This block supports the right side of a removable folding table on its sliding carriage. Measure x from the machine's centre plane, y rearward from the carriage's front edge, z from its top.

- The table's fixed slat rests at z = 20, from y = 24 to 53, with M3 screws at x = 104, y = 33.5 and 43.5.
- The folding slats have stiffeners with undersides at z = 18.1, from y = 4.5 to 21.5 and 55.5 to 72.5.
- M4 studs underneath at x = 86, y = 16 and 70.
- A sprung 4 mm latch pin stands 4.5 mm out of the carriage at x = 69, y = 14. The table is pushed on from the front and must latch by itself.
- An M5 screw holds a stop plate on the front at x = 92, z = 10.
- Space: x = 48 to 112, where a fixed rail stands.
- Loads: 50 N down, 210 N up. Washed daily, 500 a year.

The block spaces, supports and latches, and it slides on steel, so acetal suits it: it takes threads, stands washing and does not scratch the carriage. The outline is plain, so it is sawn from bar to 48 × 82 × 20 mm, and the steps and the ramp are cut afterwards.

The top keeps its full height for the 29 mm under the fixed slat. Before and behind that it drops by 2 mm, so the stiffeners lie just above the steps when the table is flat.

Along the rear lower edge runs a 30° ramp, 5 mm high. That is 0.5 mm more than the latch pin stands out, so the ramp always meets the pin and presses it down. The pin then springs into a 4.6 mm hole, 7 mm deep.

The upward load hangs on two M3 threads. With 8 mm engaged, 105/(π × 3 × 8 × 0.5) = 2.8 MPa, which acetal holds easily.

The M4 studs pass that load on to the carriage and work harder. They stand 18 mm further in than the M3 screws, so the block tips on its inner edge and pulls on them with 210 × 42/24 = 368 N. The front stud is nearer the load and takes about 368 × 31.5/54 = 215 N. With 8 mm engaged, 215/(π × 4 × 8 × 0.5) = 4.3 MPa, which acetal holds too.

The part in FreeCAD (millimetres):

```python
"""Bearer right, drawn in its place in the machine: the carriage's front edge is at y = 62 and its top at z = 121."""

import math
import FreeCAD as App
import Part
from FreeCAD import Vector

PLATE = 3
RAIL_Z = 118
WING_FRONT = 62
SLAT = 2
SLAT_Z = 141
HINGE_MIDDLE = 86
HINGE_REAR = 115
GUIDE_X = 104
GUIDE_Y = (HINGE_MIDDLE + HINGE_REAR) / 2
BEARER_X, BEARER_REAR, STUD_X, STUD_Y, LATCH_AT, LATCH_DEEP, END_SCREW = (62, 110), 144, 86, (78, 132), (69, 76), 4.5, (92, 131)
RAMP_HIGH, RAMP_ANGLE = LATCH_DEEP + 0.5, 30


def box(x0, x1, y0, y1, z0, z1):
    return Part.makeBox(x1 - x0, y1 - y0, z1 - z0, Vector(x0, y0, z0))


def blind(d, depth, start, direction):
    """A drilled hole that starts at a point and runs along direction, with its conical end beyond depth."""
    bore = Part.makeCylinder(d / 2, depth, start, direction)
    tip = Part.makeCone(d / 2, 0, 0.18 * d, start + direction * depth, direction)
    return bore.fuse(tip)


UP, DOWN, BACK = Vector(0, 0, 1), Vector(0, 0, -1), Vector(0, 1, 0)

low = RAIL_Z + PLATE
bearer = box(*BEARER_X, WING_FRONT, BEARER_REAR, low, SLAT_Z)

# rides over the latch
ramp = Part.Face(Part.makePolygon([
    Vector(BEARER_X[0], BEARER_REAR, low),
    Vector(BEARER_X[0], BEARER_REAR, low + RAMP_HIGH),
    Vector(BEARER_X[0], BEARER_REAR - RAMP_HIGH / math.tan(math.radians(RAMP_ANGLE)), low),
    Vector(BEARER_X[0], BEARER_REAR, low),
]))
cuts = [ramp.extrude(Vector(BEARER_X[1] - BEARER_X[0], 0, 0))]

# the stiffeners lie 0.1 above these steps
cuts.append(box(*BEARER_X, WING_FRONT, HINGE_MIDDLE, SLAT_Z - SLAT, SLAT_Z))
cuts.append(box(*BEARER_X, HINGE_REAR, BEARER_REAR, SLAT_Z - SLAT, SLAT_Z))

for d in (-5, 5):
    cuts.append(blind(3, 11, Vector(GUIDE_X, GUIDE_Y + d, SLAT_Z), DOWN))
for y in STUD_Y:
    cuts.append(blind(4, 11, Vector(STUD_X, y, low), UP))
cuts.append(blind(4.6, 7, Vector(*LATCH_AT, low), UP))
cuts.append(blind(5, 13, Vector(END_SCREW[0], WING_FRONT, END_SCREW[1]), BACK))

for tool in cuts:
    bearer = bearer.cut(tool)

result = bearer.removeSplitter()
Part.show(result)
```
